- Upright cross wall inside the welded frame of a pallet carrier. It ties deck and side walls together; two of the three also stand on the floor plate.
- Three per machine, all alike: 360 a year.
- Datum: machine centre line, heights from the ground. Floor plate's top at 36, deck's underside at 190, side walls' inner faces at x ±520. Fillet welds run along the corners where those plates meet.
- A lift motor's mounting plate is screwed on with four M10 at x −165 and −55, heights 125 and 165.
- A cable chain's end bracket takes two M4 at x 210 and 238, height 168.
- Worst load: a lift jack presses the deck with 18.3 kN at x 415, while the frame is held up at x 260. That is 2.8 kN·m of bending.

All the edges are given by the plates around it, so the choices are thickness and openings. It is laser-cut from 10 mm S355, 1,040 × 154, and its four corners are clipped by 14 mm to clear the welds of the neighbouring plates.

Three slots of 120 × 60 lighten it at mid-height, where bending stress is lowest. None lies at x −110, where the motor plate is screwed on. Two do cross the supports at x ±260, so I check there. Even without help from deck and floor, the section modulus is 37,000 mm³, and 2.8 kN·m gives 76 MPa. The jack's 18.3 kN must also cross the slot as shear. The strips above and below it, each 47 high, take half each, and over half the slot's straight length, 30 mm, that bends each by 275 N·m, or another 75 MPa. Added in full that is about 150 MPa, well under the steel's yield point of 355 MPa.

The motor's M10 and the chain's M4 holes are tapped straight into the plate. All three bulkheads get them, so there is only one part to cut and stock.

The model, in build123d:

```python
"""Bulkhead, drawn lying flat: x runs from the machine's centre line, y is the height above the ground, z the thickness."""

from build123d import *

CORE_X = 528
WALL_T = 8
FLOOR_Z = 30
FLOOR_T = 6
DECK_Z = 190
FLOOR_TOP = FLOOR_Z + FLOOR_T
BULKHEAD_T = 10
PLATE_Z = 450
RIB_T = 10
RIB_X = (315, 495)
CHAIN_R = 38
CHAIN_OUT = 10
CHAIN_SCREWS = [(-14, 0), (14, 0)]
CHAIN_X = RIB_X[0] - RIB_T / 2 - CHAIN_OUT
CHAIN_Z = (PLATE_Z - 42, 168)
DRIVE_X = -110
MOUNT_HOLES = [(x, z) for z in (125, 165) for x in (-55, 55)]
DOWN = (Align.CENTER, Align.CENTER, Align.MAX)


def around(centres, spots):
    """The pattern of spots, repeated at each centre."""
    return [(cx + x, cy + y) for cx, cy in centres for x, y in spots]


def level(z):
    return Plane.XY.offset(z)


def holes(plane, spots, d, depth):
    """Holes from the plane into the piece that is being built."""
    with Locations(plane), Locations(*spots):
        Cylinder(d / 2, depth, align=DOWN, mode=Mode.SUBTRACT)


def outline(*corners):
    """A polygon; a corner (x, y, r) is rounded."""
    with BuildSketch() as sketch:
        Polygon(*[c[:2] for c in corners], align=None)
        for x, y, r in (c for c in corners if len(c) == 3):
            fillet(sketch.vertices().sort_by_distance((x, y, 0))[0], r)
    face = sketch.face()
    return face if face.normal_at().Z > 0 else -face


def flipped(path, side):
    """The path for side 1; for side -1 its mirror image in x = 0, in reverse order."""
    return [(side * p[0], *p[1:]) for p in path][::side]


def mirrored(half):
    """A path or outline, completed by its mirror image in x = 0."""
    return half + flipped(half, -1)


x, mouse = CORE_X - WALL_T, 14
with BuildPart() as bulkhead:  # its clipped corners clear the walls' welds
    with BuildSketch():
        add(outline(*mirrored([(x - mouse, FLOOR_TOP), (x, FLOOR_TOP + mouse), (x, DECK_Z - mouse), (x - mouse, DECK_Z)])))
        with Locations(*[(u, (FLOOR_TOP + DECK_Z) / 2) for u in (-290, 110, 290)]):
            SlotOverall(120, 60, mode=Mode.SUBTRACT)
    extrude(amount=BULKHEAD_T, dir=(0, 0, 1))
    holes(level(BULKHEAD_T), around([(DRIVE_X, 0)], MOUNT_HOLES), 10, BULKHEAD_T)
    holes(level(BULKHEAD_T), around([(CHAIN_X - 2 * CHAIN_R, CHAIN_Z[1])], CHAIN_SCREWS), 4, BULKHEAD_T)

result = bulkhead.part
```
